The last tilting link of a robot arm swings between two fork cheeks and houses the motor that turns the tool. Origin where the tilt axis (y) meets the tool axis (x).

- Cheeks at y = −31 and 26, their ends rounded to a 51.5 mm radius about y. A fixed lid behind leaves a 52 mm radius about y.
- Tilt reducer at y = 24: 61 mm pilot, eight M3 on a 54 mm circle in groups above and below, two 3 mm pins on a 52 mm circle along x. Under the screw heads of each group lies a steel clamp segment, 2 mm thick and 6 mm wide.
- Opposite: a bearing 65 mm outside and 7 mm wide, outer face at y = −30. Cables enter through it.
- A 4 mm stop pin in that cheek, at radius 44.5 mm and 215° from x toward z, reaches y = −27.3. Tilt ±120°.
- To set the tilt's zero, a 4 mm gauge pin comes through the same cheek at radius 44 mm, 75° from x toward z, and enters the head by 6 mm.
- Tool reducer: flange at x = 61, 66 mm across; 52 mm pilot; ten M2.5 on a 58 mm circle, in fives above and below, 25° apart.
- Motor 38 mm square, from x = 46 back to −32, with a 41 mm square adapter in front. Both enter from the front.
- 43 N m at peak about y.
- 250 a year.

The motor crosses the tilt axis, so the head is a hollow barrel with a nose. The barrel is 100 mm across, which clears the lid by 2 mm, and 55 mm wide, which leaves 1 mm at each cheek. Its room is 88 mm across, so the round wall is 6 mm.

The nose is 64 mm across, with a 68 mm lip for the reducer's flange. That is wider than the gap between the cheeks, so within 52.5 mm of the tilt axis its sides are machined flush with the barrel's, and it clears the cheeks' round ends by 1 mm. A 40 mm square passage lets the motor in with 1 mm at each side, and widens to 43 mm for the adapter.

A 4 mm wall lies between the motor's room and the tilt reducer. Its screws go in from inside, through the bearing's opening. At 43 N m each carries 43 / (8 × 0.027) = 200 N.

The stop pin runs in a groove 5 mm wide and 3.5 mm deep, which ends just past 120°.

Most of the volume is air, so A356 is sand cast with cores. Only pilots, faces, groove and holes are machined, and the outside is painted.

CAD program (CadQuery, mm):

```python
"""Wrist head."""

import math
import cadquery as cq

LIMITS = {"J5": (-120, 120)}
STOCK = 2  # machining stock on castings
LEAD_IN = 0.5
PRESS = 0.02  # off a hole into which a pin or bearing is pressed
PITCH = {2.5: 0.45}  # ISO 261
CLEAR = {3: 3.4}  # ISO 273
SEAM = 0.5
STOP_RADIUS, STOP_ANGLE, STOP_PIN, STOP_GROOVE, STOP_DEPTH = 44.5, 215, 4, 5, 3.5
STOP_OVERRUN = 1
FORK_R = 51.5
FORK_LEFT = 55
HEAD_D, HEAD_Y = 100, (-30, 25)
NOSE_D, NOSE_LIP, NOSE_X, NOSE_BLEND = 64, 68, (56, 61), 5
HEAD_ROOM, HEAD_ROOM_Y = 88, (-20, 20)
OUTPUT_FACE = {"J5": 24, "J6": 68}  # along each axis
J5_FACE = 61
J6_CAP, J6_LENGTH = 52, 13
ZERO_PIN, ZERO_DEPTH = 4, 6
BEARINGS = {"6810": (50, 65, 7)}  # ISO 15
J6_BACK = OUTPUT_FACE["J6"] - J6_LENGTH
ADAPTER_W = 41
ADAPTER_L = 9


def polar(radius, angle, centre=(0, 0)):
    return (centre[0] + radius * math.cos(math.radians(angle)), centre[1] + radius * math.sin(math.radians(angle)))


def ring(pcd, angles):
    return [polar(pcd / 2, a) for a in angles]


def across_x(x):
    """A workplane at x that extrudes towards +x."""
    return cq.Workplane("YZ", origin=(x, 0, 0))


def across_y(y):
    """A workplane at y that extrudes towards -y."""
    return cq.Workplane("XZ", origin=(0, y, 0))


def lead_in(d, mouth, inward):
    return cq.Solid.makeCone(d / 2 + LEAD_IN, d / 2, LEAD_IN, cq.Vector(*mouth), cq.Vector(*inward))


def stop_ends():
    """The angles of the stop groove's ends on the moving link; the pin meets the end just past the controller's limit."""
    beyond = 2 * math.degrees(math.asin((STOP_PIN - STOP_GROOVE) / 4 / STOP_RADIUS)) + STOP_OVERRUN
    return STOP_ANGLE + LIMITS["J5"][0] - beyond, STOP_ANGLE + LIMITS["J5"][1] + beyond


def stop_groove(y):
    first, last = stop_ends()
    middle = (first + last) / 2
    inner, outer = (STOP_RADIUS + side * STOP_GROOVE / 2 for side in (-1, 1))
    return (
        across_y(y)
        .moveTo(*polar(outer, first))
        .threePointArc(polar(outer, middle), polar(outer, last))
        .threePointArc(polar(STOP_GROOVE / 2, last + 90, polar(STOP_RADIUS, last)), polar(inner, last))
        .threePointArc(polar(inner, middle), polar(inner, first))
        .threePointArc(polar(STOP_GROOVE / 2, first - 90, polar(STOP_RADIUS, first)), polar(outer, first))
        .close()
        .extrude(STOP_DEPTH)
    )


right, left = HEAD_Y
_, outer, width = BEARINGS["6810"]
room = HEAD_ROOM_Y[1] - HEAD_ROOM_Y[0]

# casting
nose = across_x(30).circle(NOSE_D / 2).extrude(NOSE_X[0] - 30)
head = (
    across_y(FORK_LEFT)
    .circle(HEAD_D / 2)
    .extrude(2 * FORK_LEFT)
    .rotate((0, 0, 0), (0, 1, 0), 180)
    .union(nose)
    .edges("%BSPLINE")
    .fillet(NOSE_BLEND)
)
head = (
    head.intersect(across_y(left + STOCK).rect(200, 200).extrude(left + STOCK - (right - 1.5)))
    .union(nose)
    .union(across_x(NOSE_X[0]).circle(NOSE_LIP / 2).extrude(NOSE_X[1] - NOSE_X[0]))
    .cut(across_y(HEAD_ROOM_Y[1]).circle(HEAD_ROOM / 2).extrude(room))
    .cut(across_x(0).rect(40, 40).extrude(NOSE_X[1] + STOCK).edges("|X").fillet(5))
)
adapter_x = J6_BACK - ADAPTER_L - 2
head = head.cut(
    across_x(adapter_x)
    .rect(ADAPTER_W + 2, ADAPTER_W + 2)
    .extrude(NOSE_X[1] + STOCK - adapter_x)
    .edges("|X")
    .fillet(10)
)

# seats of the clamp segments
segments = (
    across_y(HEAD_ROOM_Y[1])
    .circle(66 / 2)
    .circle((outer - 4.5) / 2)
    .extrude(STOCK)
    .cut(across_y(HEAD_ROOM_Y[1] + 1).rect(70, 39).extrude(STOCK + 2))
)
head = head.union(segments)

# left face, reducer pilot, output screws and output dowels
output_face = OUTPUT_FACE["J5"]
output_screws = ring(54, [a + b for a in (90, 270) for b in (-30, -10, 10, 30)])
head = (
    head.cut(across_y(NOSE_LIP / 2).circle(FORK_R + 1).extrude(NOSE_LIP / 2 - left))
    .cut(across_y(left).circle(J5_FACE / 2).extrude(left - output_face))
    .cut(lead_in(J5_FACE, (0, left, 0), (0, -1, 0)))
    .cut(across_y(output_face).pushPoints(output_screws).circle(CLEAR[3] / 2).extrude(6))
    .cut(across_y(output_face).pushPoints(ring(52, (0, 180))).circle((3 - PRESS) / 2).extrude(5))
)

# right face, stop groove, bearing and its shoulder
bearing_d = outer - PRESS
head = (
    head.cut(across_y(right).circle(FORK_R + 1).extrude(right + NOSE_LIP / 2))
    .cut(stop_groove(right + STOP_DEPTH))
    .cut(across_y(right + width).circle(bearing_d / 2).extrude(width))
    .cut(lead_in(bearing_d, (0, right, 0), (0, 1, 0)))
    .cut(across_y(HEAD_ROOM_Y[0] + 1).circle((outer - 4) / 2).extrude(HEAD_ROOM_Y[0] + 1 - right - width))
)

# zeroing hole of J5
zero_at = [polar(44, 75)]
head = head.cut(
    across_y(right + ZERO_DEPTH).pushPoints(zero_at).circle(ZERO_PIN / 2).extrude(ZERO_DEPTH)
).cut(
    across_y(right + ZERO_DEPTH + 1).pushPoints(zero_at).circle((ZERO_PIN - 0.2) / 2).extrude(ZERO_DEPTH + 1)
)

# reducer pilot and reducer screws in the nose
pilot_x = J6_BACK - SEAM
ring_screws = ring(58, [a + b for a in (90, 270) for b in (-50, -25, 0, 25, 50)])
tap_depth, drill_depth = 6, 6 + 2 * PITCH[2.5]
head = (
    head.cut(across_x(pilot_x).circle(J6_CAP / 2).extrude(NOSE_X[1] - pilot_x))
    .cut(lead_in(J6_CAP, (NOSE_X[1], 0, 0), (-1, 0, 0)))
    .cut(across_x(NOSE_X[1] - tap_depth).pushPoints(ring_screws).circle(2.5 / 2).extrude(tap_depth))
    .cut(across_x(NOSE_X[1] - drill_depth).pushPoints(ring_screws).circle(2.1 / 2).extrude(drill_depth))
)

result = head
```
